We need the brake disc for a sports car's front wheel. Its mounting part is clamped between hub flange and wheel on five M12 studs at 114.3 mm, and centred on a 67.94 mm hub pilot with a 2 mm fillet at its root. The hub's flange behind it is 138 mm across. The pads close on a plane 44 mm inboard of the wheel's mounting face, and the caliper's carrier leaves the disc a slot 30 mm wide and 151 mm in radius. Each pad presses with 22.9 kN, for 2,180 N m in all. One stop from 100 km/h puts in about 190 kJ, and stops follow each other on mountain roads. We have no balancing machine. It rusts to the hub in winter and must still come off. 40,000 a year.

Heat and the carrier's slot fix the main sizes. The disc is 296 mm across, 3 mm inside the slot's radius, and 24 mm thick. The rubbing ring weighs about 5.6 kg, so 190 kJ warms it by roughly 70 °C. Repeated stops need cooling, so two 8.5 mm cheeks stand 7 mm apart on 54 ribs that pump air outward from the open inboard side.

Cast iron takes the heat and casts well round a sand core for hat and vents. The cheeks are equal, and both friction faces are ground in one holding, which keeps them parallel. Balancing itself has to be bought in.

The hat is 7 mm thick at its mounting face and clears the hub's flange by 2 mm. The 68 mm bore has a 2.5 mm chamfer, or it would ride on the hub's fillet. The stud holes are 13.5 mm. An M8 tapped hole lets a bolt push a rusted disc off.

The model, in FreeCAD:

```python
"""Disc."""

import math

import FreeCAD as App
import Part
from FreeCAD import Vector

STUDS = 5
STUD_CIRCLE = 114.3
DISC_PILOT_D = 68
PILOT_CHAMFER = 2.5
DISC_R, DISC_FRONT, DISC_BACK, CHEEK, HAT = 148, -32, -56, 8.5, 7
DISC_MID = (DISC_FRONT + DISC_BACK) / 2
VENT_R, RIBS, RIB_W, JACK_HOLE, DISC_HOLE = 94, 54, 5, (-48, 0), 13.5
ORIGIN, AXIS = Vector(0, 0, 0), Vector(0, 0, 1)


def outline(corners):
    """A face through corners (x, z) or (x, z, radius), the last one sharp."""
    points = [Vector(c[0], 0, c[1]) for c in corners]
    edges = []
    last = points[-1]
    for i, (x, z, *radius) in enumerate(corners):
        corner = points[i]
        if radius:
            r = radius[0]
            back = (points[i - 1] - corner).normalize()
            ahead = (points[(i + 1) % len(points)] - corner).normalize()
            inward = (back + ahead).normalize()
            half = back.getAngle(ahead) / 2
            start = corner + back * (r / math.tan(half))
            middle = corner + inward * (r / math.sin(half) - r)
            end = corner + ahead * (r / math.tan(half))
            edges.append(Part.LineSegment(last, start).toShape())
            edges.append(Part.Arc(start, middle, end).toShape())
            last = end
        else:
            edges.append(Part.LineSegment(last, corner).toShape())
            last = corner
    return Part.Face(Part.Wire(edges))


def turned(profile):
    """A solid round about Z from corners (r, z)."""
    return outline(profile).revolve(ORIGIN, AXIS, 360)


def disc_round():
    """The disc without vents and holes."""
    pilot_r = DISC_PILOT_D / 2
    return turned([(pilot_r, 0), (76, 0), (77, -1), (80, -36, 3), (88, -36, 6), (92, DISC_FRONT - 1, 4), (100, DISC_FRONT - 1), (101, DISC_FRONT),
                   (DISC_R, DISC_FRONT), (DISC_R, DISC_BACK), (VENT_R + 1, DISC_BACK), (VENT_R, DISC_MID + 1), (73, DISC_MID + 1, 3),
                   (71, -HAT), (pilot_r + PILOT_CHAMFER, -HAT), (pilot_r, -HAT + PILOT_CHAMFER)])


def disc_vents(r):
    """The air between the cheeks, out to r."""
    z = DISC_BACK + CHEEK
    height = DISC_FRONT - DISC_BACK - 2 * CHEEK
    base = Vector(0, 0, z)
    ring = Part.makeCylinder(r, height, base).cut(Part.makeCylinder(VENT_R - 3, height, base))

    # a rib along X, round at its inner end
    inner, outer, half = 127 - 52 / 2, 127 + 52 / 2, RIB_W / 2
    a, b = Vector(inner + half, half, z), Vector(inner + half, -half, z)
    sides = Part.makePolygon([b, Vector(outer, -half, z), Vector(outer, half, z), a])
    nose = Part.Arc(a, Vector(inner, 0, z), b).toShape()
    rib = Part.Face(Part.Wire([*sides.Edges, nose])).extrude(Vector(0, 0, height))
    return ring.cut([rib.rotated(ORIGIN, AXIS, i * 360 / RIBS) for i in range(RIBS)])


stud_hole = Part.makeCylinder(DISC_HOLE / 2, 2 * HAT, Vector(STUD_CIRCLE / 2, 0, -HAT))
stud_holes = [stud_hole.rotated(ORIGIN, AXIS, i * 360 / STUDS) for i in range(STUDS)]
jack_hole = Part.makeCylinder(4, 2 * HAT, Vector(*JACK_HOLE, -HAT))

result = disc_round().cut(disc_vents(DISC_R + 10)).cut(stud_holes).cut(jack_hole)
Part.show(result)
```
